This shaft joins a lid to its machine, and has to go in from one side with both already in place, and come out again for service. Measured from the middle toward each end: the lid's ear lies from 117 to 120 mm, with a plastic bush of 8.1 mm bore whose flange ends at 121; a fixed ear follows from 121.4 to 124.4, with a 10.5 mm hole; outside it lies a washer 1.6 mm thick with an 8.4 mm bore. A gas spring presses the shaft up against the fixed ears with up to 250 N at each end, and it must be free to sink about 1.5 mm in their holes when vacuum pulls the lid down. Kitchen splashes reach it. The yearly need is 2,000.

The bushes set the diameter at 8 mm, and bright bar of stainless 303 comes at that size and cuts cleanly. Strength is no concern: lid ear and fixed ear lie 4.4 mm apart between centres, so 250 N bends the shaft with 1.1 N·m, or 22 MPa.

Two short pins would do the same work, but one through shaft keeps both bushes in line and is a single part to fit. It has no head, so it can enter from either side. An E-clip at each end keeps it in.

The clip grooves are 0.8 mm wide and 6 mm across at the root, with 252.8 mm between their inner edges. That leaves 0.4 mm of play outside each washer, so the shaft can sink without binding. With 1.5 mm of bar beyond each groove, the length is 257.4 mm. The ends are chamfered 0.5 mm to find the bushes.

The part in OpenSCAD (millimetres):

```openscad
// Hinge shaft.

$fn = 96;

HINGE_T = 3;
LEAF_W = 240;
BUSH_FLANGE = [15, 1];
END_PLAY = 0.4;
EAR_X = LEAF_W / 2 + BUSH_FLANGE[1] + END_PLAY;
PIN_D = 8;
PIN_END = 1.5;
CLIP_GROOVE = [6, 0.8];
CHAMFER = 0.5;
grip = 2 * (EAR_X + HINGE_T + 1.6 + END_PLAY);

end = grip / 2 + CLIP_GROOVE[1] + PIN_END;
eps = 0.01;

module pin() {
    hull() {
        cylinder(d = PIN_D, h = 2 * (end - CHAMFER), center = true);
        cylinder(d = PIN_D - 2 * CHAMFER, h = 2 * end, center = true);
    }
}

module groove() {
    translate([0, 0, grip / 2])
        difference() {
            cylinder(r = PIN_D, h = CLIP_GROOVE[1]);
            translate([0, 0, -eps])
                cylinder(d = CLIP_GROOVE[0], h = CLIP_GROOVE[1] + 2 * eps);
        }
}

difference() {
    pin();
    groove();
    mirror([0, 0, 1]) groove();
}
```
